The links that keep a crawler's camera level swing on four pivots, 1,200 a year, in dirty water. Each pivot stands on a flat aluminium wall with an M5 thread: measured out from that wall, the link lies at 15 to 20 mm, with a plastic bush of 8 mm bore whose flange ends at 21, and an M5 washer 10 mm wide closes the outer end. At the two upper pivots, on the camera's carrier, a 2 mm chamfer along the front edge ends the flat 4.5 mm ahead of the screw's axis. The link must swing through 70 degrees without being pinched, and can load its pivot sideways with about 400 N.

A screw should not be a bearing, so the M5 screw clamps a turned 304 sleeve to the wall and the bush runs on the sleeve.

The sleeve is 21.2 mm long. Its outer 6.4 mm is a journal 7.97 mm in diameter for the 6 mm bush, which leaves 0.2 mm free at each side, however hard the screw is tightened.

The first 14.8 mm is 11 mm thick, for two reasons. It is the shoulder that holds the link off the wall, and it gives the foot a wide stand. The link's 400 N acts 17.5 mm out, a moment of 7 N m. With 4.5 kN in the screw and the whole foot on the flat, it stays closed up to about 7.5 N m; a plain 8 mm tube would lift at 6.4. The margin is small, so the screw needs its full torque and threadlocker.

Two chamfers fit the foot to the upper pivots. With only its outer edge broken, by 0.3 mm, it would bear on a circle of 10.4 mm, 0.7 mm of it would hang over the carrier's chamfer, and when the link pushes ahead the foot's back edge would lift at about 6.2 N m, 0.8 short of the load. So 1 mm is taken off its outer edge: it bears on 9 mm and stands wholly on the flat. That alone would lift at 6.8, so the bore's mouth has a chamfer of 0.5 mm, and the contact starts at 6.2 mm. The foot then holds up to 4,500 N x (4.5² + 3.1²) / (4 x 4.5) mm = 7.5 N m. The same sleeve serves all four pivots.

The price is pressure: about 135 MPa from the screw, and 260 at the foot's edge under the full load. The wall's 6061-T6 yields at about 275. Soft 304 can yield at 210, so the sleeve is turned from cold-drawn bar with a yield of at least 350.

The bore is 5.2 mm, close on the screw.

The model, in CadQuery:

```python
"""Link sleeve."""

import cadquery as cq

SLIP = 0.03  # taken off a shaft for a slip fit
MIDDLE_X = 40
LINK_X = 55
LINK_T = 5
JOURNAL_D = 8
BUSH_FLANGE = (14, 1)
SLEEVE_BORE = 5.2
LINK_PLAY = 0.2

LINK_SLEEVE_L = LINK_X + LINK_T + BUSH_FLANGE[1] + LINK_PLAY - MIDDLE_X


def make_link_sleeve():
    journal, shoulder = (JOURNAL_D - SLIP) / 2, LINK_X - LINK_PLAY - MIDDLE_X
    sleeve = (
        cq.Workplane("XY")
        .circle(5.5)
        .extrude(shoulder)
        .edges("<Z")
        .chamfer(1)
        .edges(">Z")
        .chamfer(0.3)
        .faces(">Z")
        .workplane()
        .circle(journal)
        .extrude(LINK_SLEEVE_L - shoulder)
        .edges(">Z")
        .chamfer(0.3)
        .faces(">Z")
        .workplane()
        .hole(SLEEVE_BORE)
    )
    # the foot's two chamfers let it bear from 6.2 to 9 mm, wholly on the carrier's flat
    return sleeve.faces("<Z").edges(cq.selectors.RadiusNthSelector(0)).chamfer(0.5)


result = make_link_sleeve()
```
